Needed: a lid for the gear case in one cheek of a robot's wrist.

- The cheek's outer face is round, 174 mm across. It has a 152 mm bore, 7 mm deep, with a tapered mouth, and six M4 threads on a 163 mm circle.
- A bevel wheel turns behind it. Its back lies 4 mm inside the cheek's face, and its screw heads stand 6 mm proud of that face, within a 54 mm circle.
- The lid carries no bearing and no load but the odd knock.
- It holds gear oil in, and coolant mist and dust out.
- Fitters take it off to reach the wheel's screws.
- It hangs far out on the arm, so weight counts.
- 1,200 a year.

A round lid with a sealing spigot is lathe work, and 6061 keeps it light. The spigot is 6 mm deep and 0.1 mm smaller than the bore. Its groove takes a 2 mm O-ring, squeezed to 1.6 mm. Sealing on the bore instead of the face leaves the rim metal to metal, and the ring comes away with the lid.

The screw heads of the wheel decide the height. The inner floor lies 7.5 mm above the cheek's face, so they pass with 1.5 mm to spare. The floor is 5 mm thick, which stands a knock.

Outside, the lid slopes from its 174 mm rim to a shallow dished centre, with rounded corners on which little catches. The six M4 heads sit in 8 mm counterbores, with 5 mm of metal under them. After tumbling it is painted with the arm's colour. The spigot, its groove and the underside of the rim are masked, since a coat of 0.06 mm would more than fill the 0.05 mm gap round the spigot.

CAD program (FreeCAD, mm):

```python
"""Tilt cover."""

import math
import FreeCAD as App
import Part
from FreeCAD import Vector

PZ = Vector(0, 0, 1)


def polar(radius, angle):
    return radius * math.cos(math.radians(angle)), radius * math.sin(math.radians(angle))


LEAD_IN = 0.5
SLIP = 0.025

CHEEK_R = 87
CHEEK_BORE = 152
CHEEK_BOLTS = (163, 6)
COVER_LIP = CHEEK_BORE / 2 - 4
COVER_R = CHEEK_BORE / 2 - 2 * SLIP
# half section (radius, z), with its square outside corners chamfered
CHEEK_COVER = [
    (COVER_LIP, -6 + LEAD_IN), (COVER_LIP + LEAD_IN, -6),
    (COVER_R - LEAD_IN, -6), (COVER_R, -6 + LEAD_IN),
    (COVER_R, 0),
    (CHEEK_R - LEAD_IN, 0), (CHEEK_R, LEAD_IN),
    (CHEEK_R, 8, 4), (68, 14, 12), (54, 14), (52, 12.5), (0, 12.5),
    (0, 7.5), (COVER_LIP, 7.5),
]
COVER_GROOVE = (CHEEK_BORE / 2 - 1.6, -4.4, 2.8)  # root radius, start, width


def outline(points):
    """A polygon in the XZ plane; a third number rounds that corner."""
    corners = []
    for a, b, c in zip(points[-1:] + points[:-1], points, points[1:] + points[:1]):
        corner = Vector(b[0], 0, b[1])
        if len(b) == 2:
            corners.append([corner])
            continue
        r = b[2]
        p = (Vector(a[0], 0, a[1]) - corner).normalize()
        q = (Vector(c[0], 0, c[1]) - corner).normalize()
        half = p.getAngle(q) / 2
        inward = (p + q).normalize()
        first = corner + p * (r / math.tan(half))
        middle = corner + inward * (r / math.sin(half) - r)
        last = corner + q * (r / math.tan(half))
        corners.append([first, middle, last])
    edges = []
    for corner, following in zip(corners, corners[1:] + corners[:1]):
        if len(corner) == 3:
            edges.append(Part.Arc(*corner).toShape())
        edges.append(Part.LineSegment(corner[-1], following[0]).toShape())
    return Part.Face(Part.Wire(edges))


def turned(profile):
    return outline(profile).revolve(Vector(0, 0, 0), PZ, 360)


def ring(r0, r1, z0, z1):
    return [(r0, z0), (r1, z0), (r1, z1), (r0, z1)]


root, start, width = COVER_GROOVE
cover = turned(CHEEK_COVER)
cover = cover.cut(turned(ring(root, CHEEK_R, start, start + width)))

# bolt holes, sunk for the screw heads
d, depth, seat = 4.5, 5, 5
sink = (8, 8)
diameter, count = CHEEK_BOLTS
for k in range(count):
    x, y = polar(diameter / 2, 180 / count + 360 * k / count)
    hole = Part.makeCylinder(d / 2, depth + 0.5 + sink[1], Vector(x, y, seat - depth - 0.5))
    head = Part.makeCylinder(sink[0] / 2, sink[1], Vector(x, y, seat))
    cover = cover.cut(hole.fuse(head))

# shallow drill point in the middle of the outer face
top, depth = 12.5, 0.3
tip = 0.18 * d
cover = cover.cut(turned([(0, top + 0.2), (0, top - depth - tip), (d / 2, top - depth), (d / 2, top + 0.2)]))

result = cover
Part.show(result)
```
